The upright body of a racing quadcopter needs two equal sides, 4,000 a year, 29 mm apart on M3 spacers. With x from the craft's centre toward the tail and z up from the ground, each side hangs on rubber grommets with 8 mm necks, made for a 2 mm panel, at (±48, 8), and locates three cross plates by their tabs: 25 x 2 mm, level, at (-16, 40.5) and (20, 40.5); 9.5 x 1.5 mm at (-42.7, 47.1), falling 36 degrees toward the tail; and 5 x 1.5 mm at (61.3, 24), falling 77 degrees. A camera hangs between the sides on M2 screws at (-50.2, 29.3) and 7.3 mm from there, and tilts through 60 degrees or more. Arms and electronics pass through below z = 26 between x = -36 and 36, and the frame's base plate, from z = 6 to 10, between x = -39 and 39; at full thrust a battery adds 14 N and an action camera 9 N.

The grommets want a 2 mm panel, so the side is 2 mm carbon/epoxy laminate, a 3K twill of T300 with its fibres along x and z, routed in one piece. It is flat, so the same plate serves left and right.

The outline is a bridge. Two legs come down to the grommets, and a rail about 9 mm deep joins them over the electronics, its underside at z = 34.4. The nose rises to 57 mm to shelter the camera.

Five 3.2 mm holes take the spacers' screws: three round the nose and two at the tail, so both ends are held square. Tab slots are 0.1 mm larger than their tabs, with relief circles of 0.6 mm radius so that square tabs enter routed corners.

The camera's pivot screw sits in a short slot. Its second screw runs in one of two arcs of 7.3 mm radius, which give 70 degrees of tilt. A tail window takes out weight, and six narrow vents follow the edges. A weak spot is the strip of 1.6 mm left above the level slots.

CAD program (CadQuery, mm):

```python
"""Side plate, drawn lying flat: x is the brief's x, y is the brief's z, and the thickness runs along z from 0."""

from math import cos, radians, sin, sqrt
import cadquery as cq

THICK, MEDIUM, THIN = 4, 2, 1.5
M3_CLEAR = 3.2
TAB_PLAY = 0.1
SLOT_RELIEF_R = 0.6
FOOT_H = 10
ARM_Z = FOOT_H
BASE_Z = ARM_Z - THICK
DECK_Z = 39.5
MOUNT_X, MOUNT_Z = 48, BASE_Z + THICK / 2
GROMMET_NECK_D = 8
RAIL_TOP, RAIL_BOTTOM = 43.3, 34.4
SIDE_OUTLINE = [(-54.9, 58.6, 3.4), (-46.8, 52.5, 0.8), (-45.8, 52.6, 0.3), (-33.6, RAIL_TOP, 2),
                (50, RAIL_TOP, 20), (61.5, 34.5, 20), (65.3, 22.5, 18), (59.7, 3.8, 3.2),
                (53.5, 3.8, 2), (51, 2, 4), (42, 2, 6), (42, 11.5, 4), (45.2, 14.5, 1.2), (38.5, 27, 25), (30, RAIL_BOTTOM, 1),
                (-34.5, RAIL_BOTTOM, 14), (-43, 23, 25), (-46.2, 14.5, 1.2), (-42, 11.5, 4), (-42, 2, 6), (-51, 2, 4),
                (-53.5, 3.8, 2), (-60, 3.8, 3.2), (-64.3, 19.6, 7), (-74.5, 21.3, 3.3), (-72, 40, 46)]
TAIL_WINDOW = [(36.8, 35.2, 1.5), (55.3, 35.2, 5.5), (57.2, 22, 30), (55.3, 12.7, 2.2), (51, 13.7, 2.2), (45.5, 25, 30)]
NOSE_TOP, NOSE_MID, TAIL_TOP = (-54.3, 54.5), (-70.7, 24.3), (42.5, 39)
LOW_X, LOW_Z = 57.3, 7.2
STANDOFFS = [NOSE_TOP, NOSE_MID, (-LOW_X, LOW_Z), TAIL_TOP, (LOW_X, LOW_Z)]
VENT_W = 2.2
VENTS = [((-55.9, 43.8), 8.7, 95), ((-60.9, 39.2), 8.6, 110), ((-64.6, 33.9), 7.4, 121), ((-66.6, 28.2), 7, 132),
         ((-46.1, 45.2), 11.8, 144), ((60.2, 15.5), 5.5, 75)]  # middle, length, angle
CAMERA_AT, CAMERA_SLOT_L, CAMERA_SLOT_W, CAMERA_SLOT_ANGLE = (-50.2, 29.3), 6.8, 2.4, -25  # M2 side screws
CAMERA_ARC_R, CAMERA_ARC_START, CAMERA_ARC_SPAN = 7.3, 22, 70
EARS_X = (-16, 20)
EAR_L = 25
ROOF_AT, ROOF_ANGLE, ROOF_TAB = (-42.7, 47.1), -36, 9.5
TAIL_AT, TAIL_ANGLE, TAIL_TAB = (61.3, 24), -77, 5


def rounded(corners):
    """A plate through corners (x, y, radius)."""
    points = [c[:2] for c in corners]
    face = cq.Sketch().polygon(points + points[:1])
    for x, y, radius in corners:
        if radius:
            face = face.vertices(cq.selectors.NearestToPointSelector((x, y, 0))).fillet(radius).reset()
    return cq.Workplane("XY").placeSketch(face).extrude(MEDIUM)


def tab_slot(length, thickness):
    """The slot for a tab, with relieved corners."""
    length, width = length + TAB_PLAY, thickness + TAB_PLAY
    inset = SLOT_RELIEF_R * sqrt(2)
    slot = (
        cq.Sketch()
        .rect(length, width)
        .rarray(length - inset, width - inset, 2, 2)
        .circle(SLOT_RELIEF_R)
        .reset()
        .clean()
    )
    return cq.Workplane("XY").placeSketch(slot).extrude(MEDIUM)


def arc_slot(radius, span, width):
    """A round-ended slot along an arc about the origin, starting on +x."""
    inner, outer = radius - width / 2, radius + width / 2
    c, s = cos(radians(span)), sin(radians(span))
    mid_c, mid_s = cos(radians(span / 2)), sin(radians(span / 2))
    return (
        cq.Workplane("XY")
        .moveTo(outer, 0)
        .threePointArc((outer * mid_c, outer * mid_s), (outer * c, outer * s))
        .threePointArc((radius * c - width / 2 * s, radius * s + width / 2 * c), (inner * c, inner * s))
        .threePointArc((inner * mid_c, inner * mid_s), (inner, 0))
        .threePointArc((radius, -width / 2), (outer, 0))
        .close()
        .extrude(MEDIUM)
    )


plate = (
    rounded(SIDE_OUTLINE)
    .cut(rounded(TAIL_WINDOW))
    .pushPoints(STANDOFFS)
    .circle(M3_CLEAR / 2)
    .cutBlind(MEDIUM)
    .pushPoints([(-MOUNT_X, MOUNT_Z), (MOUNT_X, MOUNT_Z)])
    .circle(GROMMET_NECK_D / 2)
    .cutBlind(MEDIUM)
)

for middle, length, angle in VENTS:
    plate = plate.pushPoints([middle]).slot2D(length, VENT_W, angle).cutBlind(MEDIUM)

plate = plate.pushPoints([CAMERA_AT]).slot2D(CAMERA_SLOT_L, CAMERA_SLOT_W, CAMERA_SLOT_ANGLE).cutBlind(MEDIUM)
for start in (CAMERA_ARC_START, CAMERA_ARC_START + 180):
    arc = arc_slot(CAMERA_ARC_R, CAMERA_ARC_SPAN, CAMERA_SLOT_W)
    plate = plate.cut(arc.rotate((0, 0, 0), (0, 0, 1), start).translate((*CAMERA_AT, 0)))

for x in EARS_X:
    plate = plate.cut(tab_slot(EAR_L, MEDIUM).translate((x, DECK_Z + MEDIUM / 2, 0)))
for middle, angle, length in ((ROOF_AT, ROOF_ANGLE, ROOF_TAB), (TAIL_AT, TAIL_ANGLE, TAIL_TAB)):
    plate = plate.cut(tab_slot(length, THIN).rotate((0, 0, 0), (0, 0, 1), angle).translate((*middle, 0)))

result = plate
```
